A lift cylinder with a flat base 80 mm in diameter and an M16 thread in its middle stands in front of a mast's cross plate, its axis 75 mm from the plate's face. This part is its seat: the base must rest 90 mm above the plate's lower edge, and it presses down with up to 46 kN. A 12 mm gusset will be welded along each side of the part, and the cylinder has to be removable with hand tools from below. The mast works indoors, and 200 are made each year.

The seat is a short cantilever. At the plate, 46 kN x 75 mm gives 3.5 kN m. A block 90 mm wide and 40 thick has a section modulus of 24,000 mm³, so it would see 144 MPa even without the gussets. In S355 that is a sound start, and the gussets then take much of it.

It is sawn from 90 x 40 mm flat bar, 117 mm long. That reaches 42 mm past the cylinder's axis, so the whole 80 mm base is supported, with 5 mm to spare on each side.

A single 17.5 mm hole lets an M16 screw up into the base from below. The screw only keeps the cylinder in place, as the load goes straight down onto the block.

The part in FreeCAD (millimetres):

```python
"""Free-lift foot.

The origin is the truck's, on the floor under its rear end, with z up: the cross plate's face lies on y = 1325 (INNER_Y) and its lower edge on z = 250."""

import FreeCAD as App
import Part
from FreeCAD import Vector

DOWN = Vector(0, 0, -1)
CLEAR = {3: 3.4, 4: 4.5, 5: 5.5, 6: 6.6, 8: 9, 10: 11, 12: 13.5, 16: 17.5, 20: 22}
STAGGER = 20
OUTER_Y = 1285
MIDDLE_Y = OUTER_Y + STAGGER
INNER_Y = MIDDLE_Y + STAGGER
FREE_FOOT_Z = 300
FREE_FOOT_HALF = 45
FREE_RAM_Y = 1400
FREE_FOOT_T = 40
FREE_RAM_Z = FREE_FOOT_Z + FREE_FOOT_T

foot = Part.makeBox(2 * FREE_FOOT_HALF, FREE_RAM_Y + 42 - INNER_Y, FREE_FOOT_T,
                    Vector(-FREE_FOOT_HALF, INNER_Y, FREE_FOOT_Z))
foot = foot.cut(Part.makeCylinder(CLEAR[16] / 2, FREE_FOOT_T, Vector(0, FREE_RAM_Y, FREE_RAM_Z), DOWN))

result = foot
Part.show(result)
```
